Reinforcement for the side walls of a hydraulic hammer's welded housing, just under its mounting flange.
- Datum: the tool's axis, x forward, heights down from the flange's underside.
- The wall is 16 mm plate. At the top it runs from x = -228 to 102.5; 565 mm down its rear edge has come in to x = -180. A welded seam follows its front edge.
- The housing bends fore and aft with up to 70 kN·m at the flange.
- Each side needs two M16 threads for lifting eyes, at x = -70, 160 down, and x = -103, 203 down. The hammer weighs 550 kg.
- Gussets 15 mm thick will stand on its outer face, with their middles at x = -5 and x = -140.
- Behind the upper thread, a plastic pad on the hammer's power cell stands 1 mm off the wall.
- 80 a year.

Two 16 mm walls alone would see about 120 N/mm² at the flange, counting nothing but the walls. A 12 mm plate on each brings that to about 75, and puts the steel only where the bending is greatest.

The doubler is S355, like the wall it is welded to. It stops at least 12 mm short of the front seam and 10 to 12 short of the rear edge, which leaves a ledge for its own fillet. It runs 580 mm down and narrows with the wall. The lower corners have a 15 mm radius, so the weld runs round without a sharp end.

It also thickens the wall for the lifting eyes: 28 mm in all, one and three quarter diameters of M16. Standard eyes to DIN 580 have 27 mm of thread. With an 8 mm doubler that would come 3 mm through, and in the upper hole it would meet the pad 2 mm before the collar seats; here it ends 1 mm short of the wall's inner face. Their rings still don't fit, though: each sweeps a radius of 31.5 mm as it is screwed in, but the rear gusset stands 29.5 mm from the lower hole, and the two holes are 54 mm apart, where two rings need 63. So the eyes are swivel eyes, whose ring turns freely on its screw: it is held upright, along the gussets, while a key drives the screw. They are bought with at most 27 mm of thread, and each is rated for the hammer's 550 kg with the pull square to its screw. The sling must pull along the gussets, not across them. The outline is laser-cut, and the threads are made through both plates after welding, so they line up.

CAD program (CadQuery, mm):

```python
"""Housing doubler. y = 0 is the flange's upper face, 25 mm above the brief's datum."""

import math
import cadquery as cq

BRACKET_T = 25
HOUSING_IN = 205
DOUBLER_T = 12  # with the 16 mm wall, it holds the 27 mm thread of a lifting eye
PLUG_HOLES = [(-70, -185), (-103, -228)]  # threads for lifting eyes, kept clean by plugs


def outline(*corners):
    """A plate's outline, anticlockwise: (x, y) is a corner, (x, y, r) an arc about that point, hollow if r is negative."""
    circles = [(cq.Vector(c[0], c[1]), c[2] if len(c) > 2 else 0) for c in corners]
    sides = []
    for (a, ra), (b, rb) in zip(circles, circles[1:] + circles[:1]):
        way = math.atan2(b.y - a.y, b.x - a.x) + math.asin((ra - rb) / (b - a).Length)
        out = cq.Vector(math.sin(way), -math.cos(way))
        sides.append((a + out * ra, b + out * rb))
    first = sides[0][0]
    shape = cq.Workplane("XY").moveTo(first.x, first.y)
    for (start, end), (following, _) in zip(sides, sides[1:] + sides[:1]):
        shape = shape.lineTo(end.x, end.y)
        if (following - end).Length > 0.001:
            shape = shape.tangentArcPoint((following.x, following.y), relative=False)
    return shape.close()


WALL_IN = HOUSING_IN / 2
WALL_TOP = -BRACKET_T

result = (
    outline(
        (WALL_IN - DOUBLER_T, WALL_TOP),
        (-216, WALL_TOP),
        (-155, -590, 15),
        (70, -590, 15),
        (WALL_IN - DOUBLER_T, -430),
    )
    .extrude(DOUBLER_T)
    .faces(">Z")
    .workplane(origin=(0, 0, 0))
    .pushPoints(PLUG_HOLES)
    .hole(16)
)
```
